- 100,000 a year are needed of this wheel, which takes the drive from a servo's motor and passes it to a small pinion on the same axis.
- Datum: the top of a fixed boss, 4.4 mm across, from which a 2 mm pin stands up.
- Driven by a 10-tooth pinion, module 0.3, 20 degrees, shift +0.3, 9.05 mm away, with teeth from 0.3 below to 1.6 above the datum. Ratio 5:1.
- Its own pinion sits on top: 11 teeth, module 0.3, shift +0.3. For the joint those teeth are turned down to 3.5 mm over the last 1 mm, which ends 0.1 mm above the boss.
- A 6 mm shaft stands 11 mm from the pin.
- Another wheel turns above, from 1.7 mm up.
- Stall: 2.7 N at the teeth, 19 mN m to the pinion. Greased, 3,200 rpm.

Fifty teeth follow from the ratio. With a shift of -0.3, to match the pinion's +0.3, the tip circle is 15.42 mm. That passes the neighbouring shaft with 11 - 7.71 - 3 = 0.29 mm, so there is no room for a coarser tooth.

The wheel is 0.9 mm thick, which leaves 0.6 mm to the wheel above. Stress at the tooth root is 2.7 / (0.9 x 0.3 x 0.35) = 29 MPa, easy for brass, which also turns, broaches and hobs quickly.

The hole is broached to the outline of the pinion's turned-down teeth, 0.015 mm tight on each side. The teeth carry the torque, so the press can stay light and not close the pinion's bore. A countersink on the upper face leads them in. Because the wheel is 0.1 mm shorter than the joint, the pinion's end runs on the boss and the wheel does not rub.

The model, in FreeCAD:

```python
"""First wheel; z = 0 is its underside, 0.2 mm above the top of the boss."""

import math
import FreeCAD as App
import Part
from FreeCAD import Vector

LEAD_IN = 0.3
STAGES = [(0.3, 10, 50), (0.3, 11, 49), (0.3, 12, 48), (0.4, 13, 42)]  # module, pinion, wheel; from the motor on
SHIFT, BACKLASH = 0.3, [0.03, 0.03, 0.015, 0.015]  # pinions +, wheels -; backlash a gear, by stage
WHEEL_FACE = {1: 0.9, 2: 1.3, 3: 2}
STUB_D = {1: 3.5, 2: 3.8, 3: 5.4}
STUB_PRESS = {1: 0.015, 2: 0.015, 3: 0.02}  # a side; light, so that the bore keeps its size, since the teeth carry the torque


def tip_d(module, teeth, shift):
    return module * (teeth + 2 + 2 * shift)


def root_d(module, teeth, shift):
    return module * (teeth - 2.5 + 2 * shift)


def tooth_form(module, teeth, shift, backlash, tip=None, angle=20, grow=0.0):
    """An involute gear's outline with a tooth on +x; tip cuts the teeth down to that diameter, grow moves the outline outward."""
    alpha, pitch_r = math.radians(angle), module * teeth / 2
    base_r = pitch_r * math.cos(alpha)
    root_r, tip_r = root_d(module, teeth, shift) / 2 + grow, (tip or tip_d(module, teeth, shift)) / 2 + grow
    thickness = module * (math.pi / 2 + 2 * shift * math.tan(alpha)) - backlash + 2 * grow / math.cos(alpha)
    low_r = max(base_r, root_r)

    def involute(a):
        return math.tan(a) - a

    def flank(r, k, side):
        half = thickness / (2 * pitch_r) + involute(alpha) - involute(math.acos(min(base_r / r, 1)))
        turn = 2 * math.pi * k / teeth + side * half
        return Vector(r * math.cos(turn), r * math.sin(turn), 0)

    edges, radii = [], (low_r, (low_r + tip_r) / 2, tip_r)
    for k in range(teeth):
        if root_r < base_r:
            edges.append(Part.makeLine(flank(root_r, k, -1), flank(base_r, k, -1)))
        edges.append(Part.Arc(*[flank(r, k, -1) for r in radii]).toShape())
        edges.append(Part.makeLine(flank(tip_r, k, -1), flank(tip_r, k, 1)))
        edges.append(Part.Arc(*[flank(r, k, 1) for r in reversed(radii)]).toShape())
        if root_r < base_r:
            edges.append(Part.makeLine(flank(base_r, k, 1), flank(root_r, k, 1)))
        edges.append(Part.makeLine(flank(root_r, k, 1), flank(root_r, k + 1, -1)))
    return Part.Face(Part.Wire(edges))


def mouth(d, z):
    """A 90 degree countersink of diameter d in the face at z."""
    return Part.makeCone(0, d / 2, d / 2, Vector(0, 0, z - d / 2))


def pinion_form(stage, **cut):
    module, teeth, _ = STAGES[stage]
    return tooth_form(module, teeth, SHIFT, BACKLASH[stage], **cut)


def wheel_form(stage):
    module, _, teeth = STAGES[stage]
    return tooth_form(module, teeth, -SHIFT, BACKLASH[stage])


def stub_form(n, grow=0.0):
    return pinion_form(n, tip=STUB_D[n], grow=grow)


n = 1

gear = wheel_form(n - 1).extrude(Vector(0, 0, WHEEL_FACE[n]))
gear = gear.cut(stub_form(n, -STUB_PRESS[n]).extrude(Vector(0, 0, WHEEL_FACE[n])))
gear = gear.cut(mouth(STUB_D[n] - LEAD_IN, WHEEL_FACE[n]))

result = gear
Part.show(result)
```
